One of the two upright rails in the moving stage of a forklift's mast. The carriage's rollers run inside it, and it rises 1,419 mm with the stage.

Heights are from the rail's foot, which is 27 mm above the floor when lowered.
- Carriage rollers: 73.6 mm in diameter, 54 wide. At full lift the middle roller stands at 1,678 and must still be held. The top one, 190 mm higher, may run out but must find its way back.
- Worst roller force 25.5 kN, paired with an equal one 236 mm lower.
- Two roller stubs with 45.8 mm spigots are welded into the rail's back at 61 and 395, 4 mm off its middle toward the operator.
- Lowered, the rail stands beside a fixed leg whose top is 50 mm above the foot and whose side is 23 mm from the rail's back.
- Top end no higher than 1,770. Cross ties are welded on.
- 300 a year.

A rolled mast channel in S355 already has the track I need, so I saw it to length and machine only the ends and two holes. The section is 106 × 70 mm with 16 mm walls. It leaves 74 mm between the flanges, 0.4 mm more than the roller.

The roller pair bends the rail with 25.5 kN × 236 mm = 6.0 kN m, and on 96,700 mm³ that is 62 MPa. The flange works harder: the roller presses about 27 mm out from the web, roughly 135 MPa if 120 mm of flange shares it.

At 1,721 mm long, the rail still reaches 43 mm past the middle roller at full lift. Over the last 10 mm each track opens by 3 mm, which leads the returning top roller in. At the foot I cut both flanges back to 20 mm over a height of 55, which clears the leg by 3 mm at the side and 5 above. Two 46 mm holes take the stubs' spigots.

The part in CadQuery (millimetres):

```python
"""Near inner rail."""

import cadquery as cq

FORK_LOW = 86
FORK_TOP = 370
RISE = (FORK_TOP - FORK_LOW) / 2
RAIL_D = 106
INNER_W = 70
INNER_T = 16
MAST_X = -155
INNER_X = -151
INNER_Z = 27 + RISE
INNER_TOP = 1890
LEAD_IN, LEG_NOTCH = (10, 3), (55, 50)  # length and depth, at the top and the foot of the inner rails' flanges
STUB_SPIGOT = 46
INNER_ROLLERS = (61, 395)


def rail_section(width, t):
    """A rolled mast channel, its back on y = 0; the profile as sold has root fillets"""
    a, b = RAIL_D / 2, RAIL_D / 2 - t
    return (
        cq.Workplane("XY")
        .polyline([(-a, 0), (a, 0), (a, width), (b, width), (b, t), (-b, t), (-b, width), (-a, width)])
        .close()
    )


side = -1

length, track, (lead, flare) = INNER_TOP - INNER_Z, RAIL_D / 2 - INNER_T, LEAD_IN

spigot_holes = (
    cq.Workplane("XZ")
    .pushPoints([(side * (INNER_X - MAST_X), z) for z in INNER_ROLLERS])
    .circle(STUB_SPIGOT / 2)
    .extrude(-INNER_T)
)

lead_in = (
    cq.Workplane("XZ", origin=(0, INNER_T, 0))
    .polyline([
        (-track, length - lead),
        (track, length - lead),
        (track + flare, length),
        (-track - flare, length),
    ])
    .close()
    .extrude(-(INNER_W - INNER_T))
)

leg_notch = (
    cq.Workplane("XY", origin=(0, INNER_W - LEG_NOTCH[1], 0))
    .box(RAIL_D, LEG_NOTCH[1], LEG_NOTCH[0], centered=(True, False, False))
)

rail = (
    rail_section(INNER_W, INNER_T)
    .extrude(length)
    .cut(spigot_holes)
    .cut(lead_in)
    .cut(leg_notch)
)

result = rail
```
